End wall of a small control box that hangs at the hip from a shoulder strap. Datum: the middle of the box's underside at this wall; y across, z up.

- Side walls: 3 mm thick, 76 mm apart inside and 82 outside, with slots 18.5 mm high centred at z = 25, 65 and 105.
- Floor: 3 mm thick, with tabs 18 mm wide at y = ±24.
- The lid lies on top, at z = 127.
- Strap fitting outside: two M4 screws at (±9, 116), pulling with up to 20 N.
- Main switch with an M6 bush at (16, 84); charging socket with an M8 bush at (-19, 30).
- Charger inside: M3 screws at (14, 18) and (14, 50).
- It is knocked against furniture now and then. Ten boxes a year.

Everything here lies in one plane, so a laser-cut sheet does it with no tooling. I take 3 mm cast acrylic: it cuts cleanly, cements well, and matches the slots in the sides.

The body is 76 mm wide and 127 mm high. Three tabs on each edge, 18 mm high, bring it to 82 mm, flush with the outside of the box; in their 18.5 mm slots they have 0.5 mm of play for cement. The lower edge has two notches of 18.5 mm, 3 mm deep, for the floor's tabs. The joints place the walls square while the cement sets.

The holes are plain clearance: 4.5 mm for M4, 3.4 for M3, 6.5 for the switch and 8.5 for the socket. Acrylic cracks from holes near an edge, and the strap's holes keep 8.7 mm of sheet above them. At 10 N per screw that is ample.

The model, in CadQuery:

```python
"""Box rear, drawn lying flat: x is the brief's y, y is its z, and z runs through the sheet from the inner face outward."""

import cadquery as cq

BOX_WIDTH = 82
BOX_HEIGHT = 130
SHEET = 3
WALL_HEIGHT, FINGER, FINGER_PLAY = BOX_HEIGHT - SHEET, 18, 0.5
SHORT_FINGERS = (-24, 24)
UPRIGHT_FINGERS = (25, 65, 105)
M3_HOLE, M4_HOLE = 3.4, 4.5
LUG_SCREWS = [(-9, 116), (9, 116)]
SWITCH_AT = (16, 84)
SWITCH_HOLE = 6.5
JACK_AT = (-19, 30)
JACK_HOLE = 8.5
CHARGER_AT = (14, 34)
CHARGER_SCREWS = [(0, -16), (0, 16)]


def holes(plate, places, diameter):
    """The plate with round holes cut through it."""
    return plate.cut(cq.Workplane("XY").pushPoints(places).circle(diameter / 2).extrude(SHEET))


def end_plate():
    wall = cq.Workplane("XY").center(0, WALL_HEIGHT / 2).rect(BOX_WIDTH - 2 * SHEET, WALL_HEIGHT).extrude(SHEET)
    fingers = (
        cq.Workplane("XY")
        .pushPoints([(0, z) for z in UPRIGHT_FINGERS])
        .rect(BOX_WIDTH, FINGER)
        .extrude(SHEET)
    )
    slots = (
        cq.Workplane("XY")
        .pushPoints([(y, 0) for y in SHORT_FINGERS])
        .rect(FINGER + FINGER_PLAY, 2 * SHEET)
        .extrude(SHEET)
    )
    return holes(wall.union(fingers).cut(slots), LUG_SCREWS, M4_HOLE)


result = end_plate()
result = holes(result, [SWITCH_AT], SWITCH_HOLE)
result = holes(result, [JACK_AT], JACK_HOLE)
result = holes(result, [(CHARGER_AT[0] + y, CHARGER_AT[1] + z) for y, z in CHARGER_SCREWS], M3_HOLE)
```
